The part links a robot's neck, which turns, to its head, which nods. It is in full view between collar and head, so it should look slender: 60 mm wide at most.

Work from the nodding axis, x, with z up. The nodding actuator's output face is at x = 24, and its 64 mm case lies from x = 23 to x = -23. The turning output faces up at z = -45, on the z axis, and its 64 mm case begins 1 mm lower. Neither case turns with its output, so the bracket must stay clear of both. Both outputs have a 16 mm pilot 2 mm proud, a 3 mm pin 3 mm proud at 16 mm radius, and four M3 threads on a 32 mm circle. The first pin points down, the second along +x.

The head nods 30 degrees each way and weighs about 1 kg, but someone may hold it while either actuator gives its 20 N m peak. Indoor use. One per robot, 100 a year.

The head is light, so the worst load is a held head with the turning actuator at its peak: 20 N m that twists the upright arm.

The arm is 6 mm thick and stands beside the nodding actuator. It narrows to 22 mm at the waist, between a 42 mm hub above and a 32 mm root below. Twisting there gives about 20 N m / (0.28 × 22 × 6² mm³) = 90 MPa, which 7075-T6 bears with ample reserve.

The hub cannot shrink much further: the sunk M3 heads leave 1.9 mm of metal outside them. The foot is 7 mm thick with its top at z = -38, 6 mm under the actuator's case, and its screw heads are sunk too.

Arm and foot are milled from one block, the waist blended with 10 mm radii and the outer corner rounded to 5 mm. Black anodising suits a part on show.

CAD program (FreeCAD, mm):

```python
"""Neck bracket. From the neck's pitch axis: a slim, waisted arm on the pitch output, and a foot on the yaw output."""

import math
import FreeCAD as App
import Part
from FreeCAD import Vector

CLEAR = {2.5: 2.9, 3: 3.4, 4: 4.5, 5: 5.5, 6: 6.6}  # ISO 273, medium
SINK = {2.5: 5.2, 3: 6.2, 4: 7.6, 5: 9.2, 6: 11}  # counterbores
LEAD_IN = 0.5  # chamfer at the mouth of each seat
SERVO_PCD, SERVO_M, SERVO_COUNT = 32, 3, 4  # screws of the servo's output
SERVO_PILOT = 16
DOWEL = 3
NECK_HUB, NECK_WAIST, NECK_FOOT = 21, 11, 16  # half the widths of the bracket under the head
SERVO_FACE, WRIST_T, WRIST_FLANGE = 24, 6, (38, 45)
X = Vector(1, 0, 0)
Z = Vector(0, 0, 1)


def polar(pcd, count):
    """Points on a circle; the first lies half a pitch from the first axis."""
    angles = [math.radians(180 / count + 360 * k / count) for k in range(count)]
    return [(pcd / 2 * math.cos(angle), pcd / 2 * math.sin(angle)) for angle in angles]


def belt(*wheels):
    """The face inside a belt laid anticlockwise round wheels (u, v, r); a negative r presses on it from outside."""
    runs = []
    for (u0, v0, r0), (u1, v1, r1) in zip(wheels, wheels[1:] + wheels[:1]):
        out = math.atan2(v1 - v0, u1 - u0) - math.acos((r0 - r1) / math.hypot(u1 - u0, v1 - v0))
        normal = Vector(math.cos(out), math.sin(out), 0)
        runs.append((out, Vector(u0, v0, 0) + normal * r0, Vector(u1, v1, 0) + normal * r1))
    edges = []
    for (out, a, b), (next_out, c, _), (u, v, r) in zip(runs, runs[1:] + runs[:1], wheels[1:] + wheels[:1]):
        edges.append(Part.LineSegment(a, b).toShape())
        if (c - b).Length > 1e-6:
            turn = (next_out - out) % (2 * math.pi)
            if r < 0:
                turn -= 2 * math.pi
            middle = out + turn / 2
            edges.append(Part.Arc(b, Vector(u + r * math.cos(middle), v + r * math.sin(middle), 0), c).toShape())
    return Part.Face(Part.Wire(edges))


def flange_holes(origin, normal, first, thick, grip):
    """Pilot bore, dowel hole and screw holes for a servo's output; the normal points into the link."""
    second = normal.cross(first)
    holes = [
        Part.makeCylinder(SERVO_PILOT / 2, thick, origin, normal),
        Part.makeCone(SERVO_PILOT / 2 + LEAD_IN, SERVO_PILOT / 2, LEAD_IN, origin, normal),
        Part.makeCylinder((DOWEL + 0.1) / 2, thick, origin + first * (SERVO_PCD / 2), normal),
    ]
    for u, v in polar(SERVO_PCD, SERVO_COUNT):
        point = origin + first * u + second * v
        holes.append(Part.makeCylinder(CLEAR[SERVO_M] / 2, thick, point, normal))
        holes.append(Part.makeCylinder(SINK[SERVO_M] / 2, thick - grip, point + normal * grip, normal))
    return holes


(near, far), face, blend = WRIST_FLANGE, SERVO_FACE + WRIST_T, 10
hollow = (NECK_WAIST + blend, 11 - near, -blend)

# The arm is drawn in y, z
arm = belt((0, 0, NECK_HUB), (-hollow[0], *hollow[1:]), (-NECK_FOOT, -near, 0), (NECK_FOOT, -near, 0), hollow)
arm.Placement = App.Placement(Vector(SERVO_FACE, 0, 0), App.Rotation(Vector(1, 1, 1), 120))
arm = arm.extrude(X * WRIST_T)

foot = belt((0, 0, NECK_HUB), (SERVO_FACE, -NECK_FOOT, 0), (face, -NECK_FOOT, 0), (face, NECK_FOOT, 0), (SERVO_FACE, NECK_FOOT, 0))
foot.translate(Vector(0, 0, -far))
foot = foot.extrude(Z * (far - near))

bracket = arm.fuse(foot).removeSplitter()
corner = [e for e in bracket.Edges if (e.CenterOfMass - Vector(face, 0, -far)).Length < 1e-3]
bracket = bracket.makeFillet(WRIST_T - 1, corner)
bracket = bracket.cut(flange_holes(Vector(SERVO_FACE, 0, 0), X, Z * -1, WRIST_T, grip=3))
bracket = bracket.cut(flange_holes(Vector(0, 0, -far), Z, X, far - near, grip=3.5))

result = bracket
Part.show(result)
```
